The outer half of the fold in a cargo drone's side arm. Datum: the parting face on the arm's axis, x outward, y toward the hinge.

1. Arm tube: carbon, 50 mm outside (+0/−0.1). Two M5 set screws, along z at x = 20, keep it from turning.
2. Hinge: 12 mm steel pin parallel to z at x = 0, y = 44. The fork's cheeks stand 38.3 mm apart. The arm folds through 106°, into a clip on the frame. Should it miss the clip, the ear must stop it at 107°, on the floor of the gap between the cheeks, at y = 29.5.
3. The fork's tongue lies on the outside at radius 29.05 mm, on the half away from the hinge, up to x = 42.
4. The lock sleeve has an M58 × 2 internal thread, from x = 54 to 73 when shut. It opens by 16 mm and must then stop.
5. The sleeve's 4 mm spring pin, at x = 80 when shut, must enter only within the last half turn.
6. Leads need a 42 mm clear bore.
7. Rotor thrust: up to 550 N at x = 768, within 11° of the z direction.
8. Outdoors; 400 a year.

The fold carries 550 N × 768 mm = 422 N m, partly through a small ear, so the part is 7075. Barrel, thread and tube seat are turned in one chucking, which keeps sleeve and arm coaxial; the ear, and the barrel beside it up to x = 24, are then milled.

The tube is bonded in a 50.25 mm seat, 89 mm long.

The ear is 36 mm wide. Two bronze bushes with 1 mm flanges fill the fork's gap to within 0.3 mm. A round groove under the ear removes a sharp corner from the load path.

Behind the thread, the barrel drops to 55 mm and has twelve 6.5 mm holes at x = 79.6. The spring pin finds one only when the sleeve is within 0.85 mm of shut. A groove at x = 89 takes the ring that stops the open sleeve.

CAD program (build123d, mm):

```python
"""Arm socket."""

import math
from functools import cache
from build123d import *

SIDE_FOLD = 106
TUBE_SEAT = 50.25
LIP_D = 44
LIP_CHAMFER = 1.5                                       # where the leads bend over the open fold
PIN_Y = 44
KNUCKLE_R = 14
KNUCKLE_FILLET = 6.5
FLAT_Y = 29.5
EAR_HALF, EAR_L, EAR_FILLET, HEEL = 18, 24, 6.5, (3, 16)        # HEEL: where the face that stops the fold begins and ends
EAR_RELIEF = 4.763
SOCKET_R, SOCKET_L, SOCKET_LIP, SOCKET_PIN_X = 29, 93, 4, 20
CROWN_X, CROWN_R = 75, 27.5                             # the socket's plain end
CROWN_HOLES, CROWN_HOLE_D, CROWN_HOLE_X = 12, 6.5, 79.6     # the lock's plunger finds them only within the last half turn
LOCK_PITCH = 2
LOCK_TURNS = 8
LOCK_THREAD_XS = (54, 73)
STOP_RING, STOP_RING_X, STOP_GROOVE_W = (53.4, 60, 1), LOCK_THREAD_XS[1] + LOCK_TURNS * LOCK_PITCH, 1.1     # ends the open sleeve's travel
BUSH_D = 14


def sin(degrees):
    return math.sin(math.radians(degrees))


def cos(degrees):
    return math.cos(math.radians(degrees))


def outline(points, plane=Plane.XY, corner=0):
    """A closed polygon as a sketch, with round corners if asked."""
    if sum(a[0] * b[1] - a[1] * b[0] for a, b in zip(points, [*points[1:], points[0]])) < 0:
        points = points[::-1]
    with BuildSketch(plane) as drawn:
        Polygon(*points, align=None)
        if corner:
            fillet(drawn.vertices(), corner)
    return drawn.sketch


def drill(at, way, d, depth, mode=Mode.SUBTRACT):
    """A hole in the piece being built, from a point along a direction."""
    add(Solid.make_cylinder(d / 2, depth, Plane(at, z_dir=way)), mode=mode)


def countersink(at, way, head):
    """The seat of a 90 degree head that lies flush with the point."""
    r = head / 2
    add(Solid.make_cone(r + 1, 0, r + 1, Plane(Vector(at) - Vector(way), z_dir=way)), mode=Mode.SUBTRACT)


def make_turned(profile):
    with BuildPart() as turned:
        revolve(outline(profile, Plane.XZ), Axis.Z)
    return turned.part


@cache
def make_ring(bore, d, length):
    return make_turned([(bore / 2, 0), (d / 2, 0), (d / 2, length), (bore / 2, length)])


def knuckle(points, side):
    """An ear round the pin that stands out to one side of the parting face, and stays clear of the other half's floor."""
    with BuildSketch() as ear:
        add(outline(points))
        with Locations((0, PIN_Y)):
            Circle(KNUCKLE_R)
        fillet(ear.vertices().sort_by_distance((0, PIN_Y - KNUCKLE_R))[0], KNUCKLE_FILLET)
        with Locations((side * KNUCKLE_R / 2, PIN_Y - 1.5 * KNUCKLE_R)):
            Rectangle(KNUCKLE_R, KNUCKLE_R, mode=Mode.SUBTRACT)
    return ear.sketch


def heel(along):
    """A point of the ear's face that would land between the fork's cheeks, should the arm miss its clip."""
    reach, turn = PIN_Y - FLAT_Y, SIDE_FOLD + 1
    return -along * cos(turn) - reach * sin(turn), PIN_Y + along * sin(turn) - reach * cos(turn)


def on_knuckle(angle):
    return KNUCKLE_R * cos(angle), PIN_Y + KNUCKLE_R * sin(angle)


def groove(start, end, d):
    """A round-bottomed groove in the piece being built, between the middles of its ends."""
    along = Vector(end) - Vector(start)
    with BuildSketch(Plane(start, x_dir=along, z_dir=(0, 1, 0))) as section:
        with Locations((along.length / 2, 0)):
            SlotCenterToCenter(along.length, d)
        split(bisect_by=Plane.XZ)
    revolve(section.sketch, Axis(start, along), mode=Mode.SUBTRACT)


EAR_GROOVE = [(0, PIN_Y - KNUCKLE_R - EAR_RELIEF / 2, s * SOCKET_R) for s in (1, -1)]
SOCKET_OUTSIDE = [(CROWN_R - 0.5, SOCKET_L), (CROWN_R, SOCKET_L - 0.5), (CROWN_R, CROWN_X), (SOCKET_R, CROWN_X - SOCKET_R + CROWN_R)]
CROWN_WAYS = [Vector(0, cos(360 / CROWN_HOLES * k), sin(360 / CROWN_HOLES * k)) for k in range(CROWN_HOLES)]


def bore_socket(lip, pin_y, screw_x):
    """The tube's seat, the stop ring's groove, and the holes of bushes, set screws and plunger."""
    drill((lip, 0, 0), (1, 0, 0), TUBE_SEAT, SOCKET_L - lip)
    countersink((SOCKET_L, 0, 0), (-1, 0, 0), TUBE_SEAT + 1)
    add(Plane.YZ.offset(STOP_RING_X) * make_ring(*STOP_RING[:2], STOP_GROOVE_W), mode=Mode.SUBTRACT)
    drill((0, pin_y, -EAR_HALF), (0, 0, 1), BUSH_D, 2 * EAR_HALF)
    drill((screw_x, 0, -SOCKET_R - 1), (0, 0, 1), 5, 2 * SOCKET_R + 2)
    for outward in CROWN_WAYS:
        drill((CROWN_HOLE_X, 0, 0), outward, CROWN_HOLE_D, SOCKET_R)


def socket_barrel():
    with BuildPart() as barrel:
        revolve(outline([(SOCKET_L, 0), *((x, r) for r, x in SOCKET_OUTSIDE), (0, SOCKET_R), (0, 0)]), Axis.X)
    return barrel.part


with BuildPart() as socket:
    add(socket_barrel())
    with BuildSketch(Plane.YZ) as root:
        Circle(SOCKET_R)
        Rectangle(SOCKET_R + 2, 2 * EAR_HALF, align=(Align.MIN, Align.CENTER))
        fillet(root.vertices().filter_by(lambda v: 15 < v.X < SOCKET_R), EAR_FILLET)
    extrude(amount=EAR_L)
    extrude(knuckle([(0, 20), (EAR_L, 20), (EAR_L, SOCKET_R + 4), (KNUCKLE_R, PIN_Y + 7), (6, PIN_Y + KNUCKLE_R + 1), heel(HEEL[1]), heel(HEEL[0]), on_knuckle(180),
                     (0, PIN_Y)], -1), EAR_HALF, both=True)
    revolve(outline([(0, 0), (0, LIP_D / 2 + LIP_CHAMFER), (LIP_CHAMFER, LIP_D / 2), (SOCKET_LIP, LIP_D / 2), (SOCKET_LIP, 0)]), Axis.X, mode=Mode.SUBTRACT)
    groove(*EAR_GROOVE, EAR_RELIEF)
    bore_socket(SOCKET_LIP, PIN_Y, SOCKET_PIN_X)

result = socket.part
```
